This window closes the lamp opening along the left side of a small indoor quadcopter and spreads the light of status lamps inside, so that they are seen from above and from the side; 30,000 are needed a year. Measured aft from the front end of its seat, up from the shell's lower edge and out from the craft's centre line, the seat is a ledge rebate from 0 to 35.05 mm, 6.8 to 7.9 mm up and 14.9 to 19.6 mm out, joined to an opening in the 1 mm side wall from 28.05 to 42.75 mm, which runs from the lower edge up to the rebate and narrows by 0.08 mm at each end on the way. The wall leans in by 0.7°, the deck's underside lies 5.8 mm up, and a lug of the lower shell, 0.8 mm high, passes under the seat aft of 39.2 mm. The rebate has no inner wall: it opens into the battery's bay, where the battery, up to 14.85 mm out, slides past.

The light has to leave upward and sideways, so one piece covers both: a strip 1.1 mm thick in the rebate and a leg 1.15 mm thick in the side wall. Both end flush with the shell's outside. The material is PC with a milky tint, which hides the single lamps and spreads their light. It is moulded, then cemented into its seat.

The strip has 0.2 mm of play at its front end, and the leg at least 0.07 mm at each end. The foot of the leg is notched where the lug passes.

A gate on either visible face would leave a scar in the light. A tab, 2.4 mm wide and 1.2 mm thick, therefore stands inward from the back of the leg and takes the gate. Its top lies 0.2 mm below the deck, so the scar at its end stands free inside the shell.

The model, in build123d:

```python
"""Lamp window left.

x runs aft, and the front end of the seat lies at x = -9. z runs up from the craft's belly, and the shell's lower edge lies at z = 7.
The craft's centre line is y = 0, and its left side lies toward -y.
"""

from build123d import *

DRAFT = 0.7
WALL = 1.0
RUN = 0.2
PITCH = 8
BEAM_H = 7.8
ROOT_X, ROOT_Y, SWEEP = 33.6, 16, 20
CORNERS = {"front left": (-1, -1), "front right": (-1, 1), "rear right": (1, 1), "rear left": (1, -1)}
NOSE, TAIL, HALF_W, NOSE_R, TAIL_R = -39.6, 37.2, 19.6, 11.5, 3.4
SEAM = 7.0
DECK = 13.8
LEDGE = 14.9
BLOCK_HALF = 15.0
LUG_W = 8.0
LAMP_FRONT, LAMP_STEP, LAMP_BACK = -8.8, 19.2, 33.6
LAMP_IN = BLOCK_HALF + 0.05
GATE_TAB_X, GATE_TAB_W, GATE_TAB_T, GATE_TAB_TOP = 28, 2.4, 1.2, DECK - WALL - RUN
EAR_FRONT = 26


def prism(plan, z0, z1, lean=DRAFT):
    """The plan at z0, carried to z1 with its sides leaning in by the draft."""
    with BuildPart() as solid:
        for face in plan.faces():
            face = face if face.normal_at().Z * (z1 - z0) > 0 else -face
            extrude(Pos(Z=z0) * face, abs(z1 - z0), taper=lean)
    return solid.part


def slab(x0, x1, y0, y1, z0, z1):
    """A block between two corners."""
    return Solid.make_box(abs(x1 - x0), abs(y1 - y0), abs(z1 - z0), Plane((min(x0, x1), min(y0, y1), min(z0, z1))))


def oblong(x0, x1, y0, y1, r=0):
    """A rectangle between two corners."""
    with BuildSketch() as plan:
        with Locations(((x0 + x1) / 2, (y0 + y1) / 2)):
            RectangleRounded(abs(x1 - x0), abs(y1 - y0), r) if r else Rectangle(abs(x1 - x0), abs(y1 - y0))
    return plan.sketch


def strip(x0, x1, w):
    """A round-ended strip along x, between the centres x0 and x1."""
    with BuildSketch() as plan:
        with Locations(((x0 + x1) / 2, 0)):
            SlotCenterToCenter(x1 - x0, w)
    return plan.sketch


def arm_place(sx, sy):
    """Where the arm of one corner starts, on the belly plane."""
    return Location((sx * ROOT_X, sy * ROOT_Y, 0), (0, 0, sy * (90 - sx * SWEEP)))


def hull_plan(inset=0):
    with BuildSketch() as plan:
        add(oblong(NOSE + inset, TAIL - inset, inset - HALF_W, HALF_W - inset))
        fillet(plan.vertices().group_by(Axis.X)[0], NOSE_R - inset)
        fillet(plan.vertices().group_by(Axis.X)[-1], TAIL_R - inset)
    return plan.sketch


def lug_notches():
    """The lugs of the lower shell pass under the corners of the upper one."""
    return [arm_place(*corner) * prism(strip(0, PITCH, LUG_W + 0.3), SEAM, BEAM_H + 0.4) for corner in CORNERS.values()]


with BuildPart() as window:
    add(slab(LAMP_FRONT, EAR_FRONT, -LAMP_IN, -HALF_W - 1, DECK, LEDGE))
    add(prism(oblong(LAMP_STEP, LAMP_BACK, 2 * WALL - HALF_W, -HALF_W - 1), DECK, SEAM))
    add(prism(hull_plan(), SEAM, LEDGE), mode=Mode.INTERSECT)
    add([prism(hull_plan(WALL + 0.15), SEAM, DECK), *lug_notches()], mode=Mode.SUBTRACT)
    # A tab behind the plate takes the gate, so that its scar stands free under the deck and off the clear faces
    add(prism(oblong(GATE_TAB_X - GATE_TAB_W / 2, GATE_TAB_X + GATE_TAB_W / 2, -LAMP_IN, WALL / 2 - HALF_W), GATE_TAB_TOP, GATE_TAB_TOP - GATE_TAB_T))

result = window.part
```
